Grippers will be changed often on this flange, the last piece of a laboratory robot. It must offer ISO 9409-1-31.5-4-M5: rim 40 h8, centring recess 20 H7, four M5 threads on a 31.5 circle at 45°, and a 5 H7 pin hole on that circle at 0°.

Behind it is the reducer's output, with a recess 40 across and 4 deep; take its floor as the datum. The floor has six M3 threads, 5.3 deep, on a 30 circle at 76, 104, 166, 194, 256 and 284°. A 5 mm locating pin stands 6 mm out of it at radius 15.75, 0°.

The payload is 2 kg. If a tool jams, the last two drives can put 18 N m of twist and 36 N m of tilt on the flange. The tool face may lie up to 14 mm above the datum. We build 50 a year.

Frequent tool changes wear threads and fits, so the flange is stainless steel 303. It is a round piece, turned with rim and recess true to each other, then drilled.

At 12.5 mm thick, one 5 mm hole right through serves two pins: the reducer's fills the lower 6 mm, and 6.5 are left for the tool's. The 20 mm recess is 6 deep. The M5 threads lie outside it and run the full thickness.

Six M3 screws go in from the tool side, their heads in 6 mm counterbores with 5.5 mm of metal beneath. That puts 4.5 mm of an M3x10 into the reducer. Below the edge chamfers, the counterbores leave 2 mm to both the rim and the recess.

With high-tensile screws at 2 N m, each pulls 3,300 N, and friction holds 6 × 3,300 × 0.15 × 0.015 = 45 N m against 18. A tilt of 36 N m, pivoting on the rim, adds up to about 560 N to the worst screw.

The model, in CadQuery:

```python
"""Tool flange. ISO 9409-1-31.5-4-M5. The lower half of the tool's pin hole takes the dowel that keys it to the reducer."""

import math
import cadquery as cq

LEAD = 0.5  # lead-in chamfer
CLEAR = {2: 2.4, 2.5: 2.9, 3: 3.4, 4: 4.5, 5: 5.5, 8: 9, 12: 12.5, 16: 16.5}
HEAD_ROOM = 6
GEAR7_TAPS = (30, 14)

# ISO 9409-1-31.5-4-M5
TOOL_D = 40
TOOL_T = 12.5
TOOL_RECESS = (20, 6)
TOOL_CIRCLE = 31.5
TOOL_THREAD = 5
TOOL_PIN = 5
TOOL_GRIP = 5.5


def circle_of(d, count, first=0):
    turns = (math.radians(first + 360 * k / count) for k in range(count))
    return [(d / 2 * math.cos(t), d / 2 * math.sin(t)) for t in turns]


def tool_bolts():
    """In pairs between the tool's threads. The fourth gap has the dowel, so that the flange fits one way."""
    d, apart = GEAR7_TAPS
    return [p for k in (-1, 1) for p in circle_of(d, 4, k * apart)[1:]]


def section(*points):
    """Half the section of a round piece, from (diameter, height) corners."""
    return cq.Workplane("XZ").polyline([(d / 2, z) for d, z in points]).close()


d, (recess, deep) = TOOL_D - 0.02, TOOL_RECESS
flange = (
    section(
        (0, 0),
        (d - 0.6, 0),
        (d, 0.3),
        (d, TOOL_T - LEAD),
        (d - 2 * LEAD, TOOL_T),
        (recess + 2 * LEAD, TOOL_T),
        (recess, TOOL_T - LEAD),
        (recess, TOOL_T - deep),
        (0, TOOL_T - deep),
    )
    .revolve(360, (0, 0, 0), (0, 1, 0))
    .faces(">Z")
    .workplane(origin=(0, 0, TOOL_T))
    .pushPoints(circle_of(TOOL_CIRCLE, 4, 45))
    .hole(TOOL_THREAD)
    .pushPoints([(TOOL_CIRCLE / 2, 0)])
    .hole(TOOL_PIN)
    .pushPoints(tool_bolts())
    .cboreHole(CLEAR[3], HEAD_ROOM, TOOL_T - TOOL_GRIP)
)

result = flange
```
